Design the upright that holds a small robot's overhead beam above its table. Thirty are needed a year.

Datum: centre of its foot, y to the front, z up, in mm.

- The beam is a box 120.65 wide and 34.93 high. It runs forward from the top with its axis at z 594.5.
- At the foot, two steel blocks, 31.75 × 28.2 × 19, sit inside at x ±41.3 and take the screws from the base.
- A controls box lies on the rear face. Its M5 screws are at x ±45, z 403 and 539, and its cables need a way of 56 × 28 at z 471.
- Fourteen cables of up to 6 mm come in at the foot and run up inside.
- Load: 28 N·m tipping forward, and a 15 N swing front to back at the top, where sway must stay under 0.05 mm.
- Indoors, dry.

Stiffness decides the section. I use 120.65 × 34.93 mm steel box with a 3.175 mm wall, the same size as the beam, so that a 45° cut closes the corner with one weld all round.

Under 15 N the top moves 15 × 594³/(3 × 205,000 × 206,000) = 0.025 mm, half of what is allowed. The 28 N·m gives only 4 MPa at the weakest place, the cable window.

The inside is 114 × 28.6 mm. It takes the foot blocks with little play, and the cables in two flat rows. The window is milled in the rear wall only, with 8 mm corner radii. The four M5 threads are tapped straight into that wall, which gives about four turns each. The column is sawn to length and mitre, then powder coated after welding.

The part in build123d (millimetres):

```python
"""Column. It stands on z = 0, and is mitred for the beam."""

from build123d import *

TABLE_Z = 135
TUBE_WALL = 3.175
POST = (120.65, 34.925)
POST_R = 2
BEAM_UNDER_Z = 712
BEAM_Z = BEAM_UNDER_Z + POST[1] / 2
WINDOW, WINDOW_Z = (56, 28, 8), 606
RAILS_Z = (674, 538)
RAIL_SCREW_X = 45
CUT = Mode.SUBTRACT


def box_section(width, height):
    with BuildSketch() as sketch:
        RectangleRounded(width, height, POST_R)
        Rectangle(width - 2 * TUBE_WALL, height - 2 * TUBE_WALL, mode=CUT)
    return sketch.sketch


with BuildPart() as column:
    extrude(box_section(*POST), BEAM_Z - TABLE_Z + POST[1])
    split(bisect_by=Plane((0, 0, BEAM_Z - TABLE_Z), z_dir=(0, 1, 1)), keep=Keep.BOTTOM)
    with BuildSketch(Plane.XZ.offset(POST[1] / 2)):
        with Locations((0, WINDOW_Z - TABLE_Z)):
            RectangleRounded(*WINDOW)
        with Locations(*[(s * RAIL_SCREW_X, z - TABLE_Z) for s in (-1, 1) for z in RAILS_Z]):
            Circle(5 / 2)  # M5, for the rear box
    extrude(amount=-TUBE_WALL, mode=CUT)

result = column.part
```
